- Closes a floor robot's underside, carries the battery door and guides the dirt bin. 600,000 a year; dust, carpet.
- Datum: robot centre, floor z = 0, y forward, mm. The chassis' underside is at z 17.5, with room up to z 24 behind the door, y 20 to 26; stay above z 9.
- 2.9 screws at (±123, -62) and (±119, -97); two more at (±60, 92) also clamp the door.
- Leave free: head, x ±101, y -63 to 20; bin, x ±99 behind that, widening at 45° from y -104; tyres, x ±(109 to 126), y -42 to 35; their arms, x ±(126.6 to 141), y -42 to 62; caster, 40 across at (0, 138); brush drive, 31 across at (116, 84); pads, 15 x 20 at (±45.5, 124.5); six sensors, 26 x 8.2, at radii 156, 159.2 and 154.5, ±14.7, ±75 and ±115° from ahead.
- Above the cover hang the wheel housings, from x ±75.5 outward, y 36 to 73, and their rear lugs, x ±(107.5 to 134.5), y -56.5 to -45.5, down to z 15; their motors, x ±(81 to 127), y 54, down to z 13.4; the brush drive's gear case, 29 across at (109, 95) and 25 across at (96, 102), down to z 15.9, with lid screws down to z 14.5; and eight screw heads, 5.5 across, down to z 12.6, at (±112, -52.5), (±130, -52.5), (±82, 79), (85.5, 87.5) and (78.5, 109).
- Outline: in front the bumper's strip, inner radius 165 about (0, 1.5), gives 5 backward and 2.2 to either side; behind y -14 the side walls stand at radius 175.5.
- Door: 146 wide, y 27 to 102. Two tabs at x ±40 hang on its rear edge with 8.5 N.
- The bin (5 N) slides in at z 19, x ±100.
- Sills rub the belly.

The openings leave narrow strips, and one of them carries the battery. I mould the cover in ABS, 3 mm thick, as a shallow dish. It is flat at z 10 out to a radius of 150 and then rises to 15.5 at the edge, so in front a sill meets a slope of about 24°.

The strip behind the battery door is 6.3 mm wide and spans about 150 mm. As a plain 3 mm plate it would sag some 12 mm under the tabs' 8.5 N. A rib 1.8 mm thick and 9 mm high raises its second moment from 14 to about 437 mm⁴, which brings the sag to 0.4 mm. Side ribs lead the load forward to the block that the door's screws clamp.

Ribs also prop the 6.2 mm strips between head and wheels. Two 2 mm rails carry the bin, with ramps at their rear ends to lead it in. All openings and ribs follow the mould's opening direction, so no side core is needed.

The inner face is at z 13, and the eight screw heads above it reach down to 12.6. They would foul a plain face by 0.4 mm, and the cover wouldn't seat. So the inner face has a recess 7 mm across and 0.7 mm deep at each head. That clears the heads by 0.3 mm and leaves at least 1.5 mm of plastic under them.

CAD program (CadQuery, mm):

```python
"""Bottom cover."""

import math
import cadquery as cq

SIDES = (1, -1)  # right, left
WALL = 2
THICK = 3
DRAFT = 0.6
CLEAR = {2.2: 2.5, 2.5: 2.7, 2.9: 3.2}
BELLY = 10
BASE = 17.5
REAR_R = 175.5
BELLY_FLAT_R = 150
BUMPER_Y = 1.5
BUMPER_TRAVEL = 5
BUMPER_SIDE = 2.2  # how far it gives to either side
STRIP_IN = 165
DECK_Y = BUMPER_Y - BUMPER_TRAVEL + BUMPER_SIDE
WING_Y = -14
BAY_X = 104
BAY_FRONT = -65
WELL_FRONT = 83.5
COVER_SCREWS = [(s * x, y) for x, y in ((123, -62), (119, -97)) for s in SIDES]
DOOR_X, DOOR_NOSE_X, DOOR_REAR, DOOR_FRONT, DOOR_SCREWS = 73, 69, 27, 102, [(s * 60, 92) for s in SIDES]
DOOR_RIB_X, DOOR_RIB_Y, DOOR_RIB_T, DOOR_RIB_TOP = DOOR_X + 0.4, DOOR_REAR - 4.6, 1.8, 22  # inner faces of the ribs round the door's opening; the rear one carries its tabs
CLIFFS = [(r, s * a) for r, a in ((156, 14.7), (159.2, 75), (154.5, 115)) for s in SIDES]
PAD_X = 45.5
PAD_Y = 124.5
PAD_SIZE = (15, 20)
MOTOR_PINION = (0.5, 12, 0.3)
FIRST_WHEEL = (0.5, 48, -0.3)
BRUSH_GEAR = (0.5, 40, -0.3)


def centres(a, b):
    return a[0] * (a[1] + b[1]) / 2


def polar(r, angle, about=(0, 0)):
    return about[0] + r * math.cos(math.radians(angle)), about[1] + r * math.sin(math.radians(angle))


def paired(places):
    """The places on the right, then their mirror images."""
    return [(s * x, y) for s in SIDES for x, y in places]


def bearing(a, b):
    return math.degrees(math.atan2(b[1] - a[1], b[0] - a[0]))


CASTER_Y = 138
CASTER_R = 20
BRUSH = (116, 84)
BRUSH_IDLER = polar(centres(MOTOR_PINION, BRUSH_GEAR), 125)  # from the brush's axis
BRUSH_MOTOR = polar(centres(MOTOR_PINION, FIRST_WHEEL), 150, BRUSH_IDLER)
BIN_X = 103
BIN_RAIL = 19
HOUSING_SCREWS = [(112, -52.5), (130, -52.5), (82, 79)]  # of the right wheel housing; their heads, and the brush drive's, reach down to 12.6
BRUSH_SCREWS = [(85.5, 87.5), (78.5, 109)]


def loop(spans, z=0):
    """A closed wire at height z: corners (one point) and arcs (three points), joined by lines."""
    spans = [[cq.Vector(x, y, z) for x, y in span] for span in spans]
    edges = []
    for span, after in zip(spans, spans[1:] + spans[:1]):
        if len(span) == 3:
            edges.append(cq.Edge.makeThreePointArc(*span))
        edges.append(cq.Edge.makeLine(span[-1], after[0]))
    return cq.Wire.assembleEdges(edges)


def outline(corners, z, inset=0):
    """A wire through corners (x, y) or (x, y, radius), with its sides moved in by the inset."""
    corners = list(corners)
    if sum(a[0] * b[1] - b[0] * a[1] for a, b in zip(corners, corners[1:] + corners[:1])) < 0:
        corners.reverse()
    spans = []
    for before, corner, after in zip(corners[-1:] + corners[:-1], corners, corners[1:] + corners[:1]):
        a, b = bearing(before, corner), bearing(corner, after)
        turn = (b - a + 180) % 360 - 180
        inward, half = a + turn / 2 + 90, math.radians(abs(turn) / 2)
        tip = polar(inset / math.cos(half), inward, corner)
        if len(corner) > 2 and corner[2]:
            r = corner[2] - math.copysign(inset, turn)
            reach = r * math.tan(half)
            middle = polar(math.copysign(r / math.cos(half) - r, turn), inward, tip)
            spans.append([polar(-reach, a, tip), middle, polar(reach, b, tip)])
        else:
            spans.append([tip])
    return loop(spans, z)


def box(x0, x1, y0, y1, r=0):
    return [(x0, y0, r), (x1, y0, r), (x1, y1, r), (x0, y1, r)]


def rect(w, h, at=(0, 0), r=0):
    return box(at[0] - w / 2, at[0] + w / 2, at[1] - h / 2, at[1] + h / 2, r)


def hull(*circles):
    """The outline of a belt round circles (centre, radius), given anticlockwise."""
    pairs = list(zip(circles, circles[1:] + circles[:1]))
    normals = [bearing(a, b) - math.degrees(math.acos((ra - rb) / math.dist(a, b))) for (a, ra), (b, rb) in pairs]
    spans = []
    for k, (a, ra) in enumerate(circles):
        start, wrap = normals[k - 1], (normals[k] - normals[k - 1]) % 360
        spans.append([polar(ra, start + wrap * f, a) for f in (0, 0.5, 1)])
    return loop(spans)


def both(*half):
    """Corners that are symmetric about x = 0, from those of the right half."""
    return [*half, *((-c[0], *c[1:]) for c in reversed(half))]


def handed(side, *corners):
    return [(side * c[0], *c[1:]) for c in corners]


def lean(z0, z1, draft=None):
    """How far a wall leans in from z0 to z1. Walls over 3 mm have the usual draft."""
    height = abs(z1 - z0)
    draft = (DRAFT if height > 3.001 else 0) if draft is None else draft
    return height * math.tan(math.radians(draft))


def prism(z0, z1, *sketches, draft=None):
    """The sketches extruded from z0, where they have their size, to z1."""
    inset = lean(z0, z1, draft)
    solids = []
    for corners in sketches:
        if inset:
            solids.append(cq.Solid.makeLoft([outline(corners, z0), outline(corners, z1, inset)], True))
        else:
            solids.append(cq.Solid.extrudeLinear(outline(corners, z0), [], cq.Vector(0, 0, z1 - z0)))
    return cq.Workplane().newObject(solids)


def discs(z0, z1, r, places, draft=None):
    """Round prisms; they have radius r at z0."""
    inset, height, direction = lean(z0, z1, draft), abs(z1 - z0), cq.Vector(0, 0, z1 - z0)
    solids = []
    for x, y in places:
        start = cq.Vector(x, y, z0)
        if inset:
            solids.append(cq.Solid.makeCone(r, r - inset, height, start, direction))
        else:
            solids.append(cq.Solid.makeCylinder(r, height, start, direction))
    return cq.Workplane().newObject(solids)


def spun(*profile, at=(0, 0)):
    """The profile (r, z) revolved about an upright axis."""
    solid = cq.Workplane("XZ").polyline(profile).close().revolve(360, (0, 0), (0, 1))
    return solid.rotate((0, 0, 0), (0, 0, 1), -87).translate((*at, 0))


def brush_outline(more, about=(0, 0), hub=0):
    return hull(*(((about[0] + p[0], about[1] + p[1]), r + more) for p, r in (((0, 0), 12.6 + hub), (BRUSH_IDLER, 14.6), (BRUSH_MOTOR, 12.4))))


def belly(inset):
    """The shallow dish of the underside: it runs inside the bumper's strip in front, and out to the side walls behind."""
    low, knee, split = BELLY + inset, BELLY_FLAT_R - 0.2 * inset, WING_Y - inset

    def dish(r, y):
        return spun((0, low), (knee, low), (r - inset, BASE - 2 + 0.55 * inset), (r - inset, BASE), (0, BASE), at=(0, y))

    front = dish(STRIP_IN - BUMPER_SIDE - 0.5, DECK_Y).intersect(prism(0, 20, box(-190, 190, split, 190), draft=0))
    rear = dish(REAR_R, 0).intersect(prism(0, 20, box(-190, 190, -190, split), draft=0))
    return front.union(rear)


def battery_door_outline(more):
    return both((DOOR_X + more, DOOR_REAR - more, 10 + more), (DOOR_X + more, 79, 4), (DOOR_NOSE_X + more, 86, 4), (DOOR_NOSE_X + more, DOOR_FRONT + more, 10 + more))


ledge_x, floor = BIN_X - 3.4, BELLY + THICK
hollow = (
    belly(THICK)
    .cut(discs(BASE, BELLY, 4.8, COVER_SCREWS, draft=-1))
    .cut(prism(BELLY, BASE, box(-DOOR_NOSE_X - THICK, DOOR_NOSE_X + THICK, WELL_FRONT + 2, DOOR_FRONT + 2.3, 3), draft=1))
)
cover = belly(0).cut(hollow)

# the dish round the side brush, the bevelled frames of the pads, and the finger dents at the battery door
cover = (
    cover
    .cut(prism(BELLY, BELLY + 0.7, *(rect(PAD_SIZE[0] + 6, PAD_SIZE[1] + 6, p) for p in paired([(PAD_X, PAD_Y)])), draft=60))
    .cut(spun((0, BELLY - 1), (40, BELLY - 1), (40, BELLY), (17, BELLY + 1.4), (0, BELLY + 1.4), at=BRUSH))
    .cut(discs(BELLY, BELLY + 0.8, 7, [(s * 27, DOOR_FRONT + 2) for s in SIDES]))
)

# openings for head and bin, wheels, caster, brush, pads and cliff sensors; the arms' slots run 25 further forward
bay = both((BAY_X - 2.4, 20.4, 3), (BAY_X - 2.4, BAY_FRONT + 1), (ledge_x, BAY_FRONT + 1), (ledge_x, -103.6), (ledge_x + 20.4, -124), (ledge_x + 40, -124), (ledge_x + 40, -190))
wheel = [(107.8, -43.5, 3), (142, -43.5, 6), (142, 63, 3), (125.5, 63, 3), (125.5, 38), (107.8, 38, 3)]
brush_drive = cq.Solid.extrudeLinear(brush_outline(1, BRUSH, 2), [], cq.Vector(0, 0, 2.8))
cover = (
    cover
    .cut(prism(BELLY, BASE, bay))
    .cut(prism(BELLY, BASE, *(handed(s, *wheel) for s in SIDES), draft=0))
    .cut(discs(BELLY, BASE, CASTER_R + 0.9, [(0, CASTER_Y)]))
    .cut(discs(BELLY, BASE, 16.6, [BRUSH]))
    .cut(cq.Workplane(obj=brush_drive).translate((0, 0, BASE - 2.8)))
    .cut(prism(BELLY, BASE, *(rect(PAD_SIZE[0] + 1, PAD_SIZE[1] + 1, (s * PAD_X, PAD_Y), 1) for s in SIDES), draft=0))
)
for r, angle in CLIFFS:
    window = prism(BELLY, BASE, box(-13.8, 13.8, r - 4.9, r + (4.9 if abs(angle) > 90 else 16), 4))
    cover = cover.cut(window.rotate((0, 0, 0), (0, 0, 1), -angle))

# the battery door's seat, ribs that prop the strips between head and wheels, the rails that carry the bin with their ramps, the screws
cover = cover.cut(prism(BELLY, BASE - WALL, battery_door_outline(0.3)))
cover = cover.union(prism(floor, BASE, *(box(s * BAY_X, s * (BAY_X + 1.8), -44, 24) for s in SIDES)))
# ribs that carry the door's tabs, and with them the battery, to the block that the door's screws clamp
rib_out, rib_rear = DOOR_RIB_X + DOOR_RIB_T, DOOR_RIB_Y - DOOR_RIB_T
side_rib = [(DOOR_RIB_X, rib_rear), (rib_out, rib_rear), (rib_out, WELL_FRONT - 2), (DOOR_NOSE_X + 2, WELL_FRONT + 9), (DOOR_NOSE_X + 0.5, WELL_FRONT + 3), (DOOR_RIB_X, WELL_FRONT - 3)]
ramp = (
    cq.Workplane("YZ")
    .polyline([(-104, BIN_RAIL - 3.6), (-95, BIN_RAIL), (-104, BIN_RAIL)])
    .close()
    .extrude(ledge_x + 3, both=True)
)
cover = (
    cover
    .union(prism(floor, BASE, *(handed(s, *side_rib) for s in SIDES)))
    .union(prism(floor, DOOR_RIB_TOP, box(-rib_out, rib_out, rib_rear, DOOR_RIB_Y)))
    .union(prism(floor, BIN_RAIL - 0.05, *(box(s * ledge_x, s * (ledge_x + 2), -103.4, BAY_FRONT - 1) for s in SIDES)))
    .cut(ramp)
)
# wells that sink the screws' heads from the face to their seats
cover = (
    cover
    .cut(discs(BASE - WALL, BELLY, 2.9 + 0.25, COVER_SCREWS, draft=-1))
    .cut(discs(BASE - WALL, BASE, CLEAR[2.9] / 2, COVER_SCREWS, draft=0))
    .cut(discs(BELLY, BASE, CLEAR[2.9] / 2, DOOR_SCREWS, draft=0))
)
# recesses in the inner face for the screw heads of the wheel housings and the brush drive
cover = cover.cut(discs(floor, floor - 0.7, 7 / 2, paired(HOUSING_SCREWS) + BRUSH_SCREWS))

result = cover
```
